Main undercarriage leg for a 24.7 kg unmanned aircraft: one part that carries both wheels and gives a little on landing.

Use the flat seat under the body as datum, with x from the centreline and y aft from the middle of the bolt pattern. Four M5 nuts in the body lie at x ±55, y ±14 mm. The seat is a recess 51 mm wide fore and aft, centred on the pattern.

Each wheel turns on an M6 axle bolt, 202 mm below the seat and 25 mm aft. The wheels' mid-planes are 229 mm from the centreline. With its collars a wheel takes up 18 mm on each side of that plane, and it sits outside the leg.

A hard landing puts 412 N upward on each wheel. The part stands in wet grass and grit. We build forty a year.

A single strip that bends as a spring needs no pivots or dampers. It is laser-cut from 6.35 mm 7075-T6 plate, bent four times, drilled in a jig and painted.

The worst section is across the bolt holes. The load acts 174 mm outside them: 412 N × 174 mm = 72 N m. With 39 mm of metal left beside the holes the stress is 274 MPa, against a yield near 500 MPa. The same total load on one wheel alone would bend it for good.

The top is flat and 50 mm wide to fill the recess. The legs then slope down at 48° and turn vertical for the axle. They narrow to 38 mm, since the bending falls toward the wheel, and end in a 26 mm wide eye with a 6.1 mm hole, set 25 mm aft.

The inside bend radius is 40 mm, more than six times the thickness, because this hard temper cracks in tight bends. That is still tight for plate this thick, so the bends are to be proven on a trial piece.

The model, in CadQuery:

```python
"""Gear bow.

x from the centreline, y aft, z up. The middle of the bolt pattern is at y = 75, and the top face, which meets the seat, at z = 6.35.
"""

import math
import cadquery as cq

PORT = (1, 0, 0)
AFT = (0, 1, 0)

CLEAR = {3: 3.4, 4: 4.5, 5: 5.5, 6: 6.6}  # clearance holes
WHEEL_D = 100
SPACER_BORE = 6.1
BOW_T, BOW_Z, BOW_RADIUS, BOW_SLOPE, BOW_SHOULDER, BOW_KNEE = 6.35, 252, 40, 48, 112, 208
BOW_TOP, BOW_WAIST, BOW_EYE, AXLE_Y = (50, 100), (50, 88), 13, 100  # front and rear edges; the axles lie 15 degrees behind the centre of gravity

BOW_BENDS = (BOW_SLOPE, 90 - BOW_SLOPE)
BOW_SETBACK = [(BOW_RADIUS + BOW_T / 2) * math.tan(math.radians(angle / 2)) for angle in BOW_BENDS]
BOW_FLATS = (BOW_SHOULDER - BOW_SETBACK[0], (BOW_KNEE - BOW_SHOULDER) / math.cos(math.radians(BOW_SLOPE)) - sum(BOW_SETBACK),
             BOW_Z - BOW_T / 2 - (BOW_KNEE - BOW_SHOULDER) * math.tan(math.radians(BOW_SLOPE)) - BOW_SETBACK[1] - WHEEL_D / 2)


def flat(at, length, start, end):
    """A flat along x whose front and rear edges run from start to end."""
    return (
        cq.Workplane(cq.Plane(at))
        .polyline([(0, start[0]), (length, end[0]), (length, end[1]), (0, start[1])])
        .close()
        .extrude(BOW_T)
    )


def bend(axis, edges, angle):
    """A bend about the y axis of the given frame."""
    spanwise = axis * cq.Location(cq.Plane((0, 0, 0), AFT, PORT))
    return (
        cq.Workplane(cq.Plane(spanwise))
        .center(sum(edges) / 2, 0)
        .moveTo(0, BOW_RADIUS + BOW_T / 2)
        .rect(edges[1] - edges[0], BOW_T)
        .revolve(angle, (0, 0), (1, 0))
    )


def past_bend(axis, angle):
    """The frame in which the next flat starts."""
    return axis * cq.Location((0, 0, 0), AFT, angle) * cq.Location((0, 0, BOW_RADIUS))


top_start = cq.Location((0, 0, 0))
shoulder = top_start * cq.Location((BOW_FLATS[0], 0, -BOW_RADIUS))
slant_start = past_bend(shoulder, BOW_BENDS[0])
knee = slant_start * cq.Location((BOW_FLATS[1], 0, -BOW_RADIUS))
leg_start = past_bend(knee, BOW_BENDS[1])

# A flat leg that narrows from its edges to a round eye for an axle
leg = (
    flat(leg_start, BOW_FLATS[2], BOW_WAIST, (AXLE_Y - BOW_EYE, AXLE_Y + BOW_EYE))
    .moveTo(BOW_FLATS[2], AXLE_Y)
    .circle(BOW_EYE)
    .extrude(BOW_T)
    .moveTo(BOW_FLATS[2], AXLE_Y)
    .circle(SPACER_BORE / 2)
    .cutBlind(BOW_T)
)

bow = (
    flat(top_start, BOW_FLATS[0], BOW_TOP, BOW_TOP)
    .union(bend(shoulder, BOW_TOP, BOW_BENDS[0]))
    .union(flat(slant_start, BOW_FLATS[1], BOW_TOP, BOW_WAIST))
    .union(bend(knee, BOW_WAIST, BOW_BENDS[1]))
    .union(leg)
    .mirror("YZ", union=True)
)

bolts = (
    cq.Workplane("XY", origin=(0, sum(BOW_TOP) / 2, 0))
    .rarray(110, 28, 2, 2)
    .circle(CLEAR[5] / 2)
    .extrude(BOW_T)
)

result = bow.cut(bolts)
```
